A camera gimbal's fork ends on each side in a round barrel, open outward, and one cap must close either side: 100,000 a year. Measure from the barrel's axis and its outer face. The barrel is 21 mm across with an 18.6 mm bore. The fork's arm runs back from it, 12 mm high, to 19.6 mm from the axis, its outer face flush with the barrel's. In the barrel two screw heads, 2.7 mm across and 7.6 mm from the axis, stand 0.6 mm proud. Wire bundles up to 1.2 mm thick lie along the arm with their centres 0.95 mm out, and turn into the barrel. The cap moves with the gimbal, so every gram counts; it carries no load but a finger's touch.

One shape has to fit left and right, so the cap is symmetric about the arm's middle line: a dome over the barrel and a tail over the arm, moulded together in PC-ABS.

The wires decide the tail. Their far side lies 0.95 + 0.6 = 1.55 mm out, so the groove is 1.6 mm deep. With 1.2 mm of wall the tail stands 2.8 mm high. Its edges are bevelled at 45°.

The dome is 3.6 mm high and also about 1.2 mm thick, to save weight. Its hollow is 9.3 mm in radius at the rim, the same as the barrel's bore, so it clears the screw heads, which reach 8.95 mm. The rim left round it is 1.2 mm wide and lands on the barrel's own wall, where it is bonded. With no load to carry, screws would only add mass. The mould parts at this flat rim.

The part in FreeCAD (millimetres):

```python
"""Side cap."""

from math import radians, tan

import FreeCAD as App
import Part
from FreeCAD import Vector

DRAFT = 0.7  # on walls
PITCH_Y = -89.6
BARREL_D = 21
CAP_HEIGHT = 3.6
YOKE_HEIGHT = 12
BRIDGE_Y = (-72.5, -70)


def inset(oblong, by, root=0):
    """The oblong (x0, x1, y0, y1) with its sides moved inward, the one at x0 by its own distance."""
    x0, x1, y0, y1 = oblong
    return x0 + root, x1 - by, y0 + by, y1 - by


def pad(near, far, z0, z1):
    """A block from one oblong at z0 to another at z1."""
    ax0, ax1, ay0, ay1 = near
    bx0, bx1, by0, by1 = far
    # a wedge tapers along y, so it is stood up to taper along z
    wedge = Part.makeWedge(ax0, z0, -ay1, -by1, bx0, ax1, z1, -ay0, -by0, bx1)
    return wedge.rotated(Vector(0, 0, 0), Vector(1, 0, 0), 90)


def turned(profile):
    """A profile of (radius, height), revolved about the z axis."""
    points = [Vector(x, 0, z) for x, z in profile]
    face = Part.Face(Part.makePolygon(points + points[:1]))
    return face.revolve(Vector(0, 0, 0), Vector(0, 0, 1), 360)


tail = BRIDGE_Y[1] - PITCH_Y

r = BARREL_D / 2
piece = turned([(0, 0), (r, 0), (r - 0.05, 1.2), (r - 2.2, CAP_HEIGHT - 0.5), (0, CAP_HEIGHT)])

arm = (3, tail, -YOKE_HEIGHT / 2, YOKE_HEIGHT / 2)
lean = 1.2 * tan(radians(DRAFT))
leaned = inset(arm, lean, lean)
top = CAP_HEIGHT - 0.8
wall = pad(arm, leaned, 0, 1.2)
bevel = pad(leaned, inset(leaned, (top - 1.2) * tan(radians(45))), 1.2, top)
piece = piece.multiFuse([wall, bevel]).removeSplitter()

hollow = inset(arm, 1.2)
piece = piece.cut(pad(hollow, inset(hollow, 1.6 * tan(radians(35))), 0, 1.6))
piece = piece.cut(turned([(0, 0), (r - 1.2, 0), (r - 1.25, 0.8), (r - 2.8, CAP_HEIGHT - 1.6), (0, CAP_HEIGHT - 1.2)]))

result = piece.removeSplitter()
Part.show(result)
```
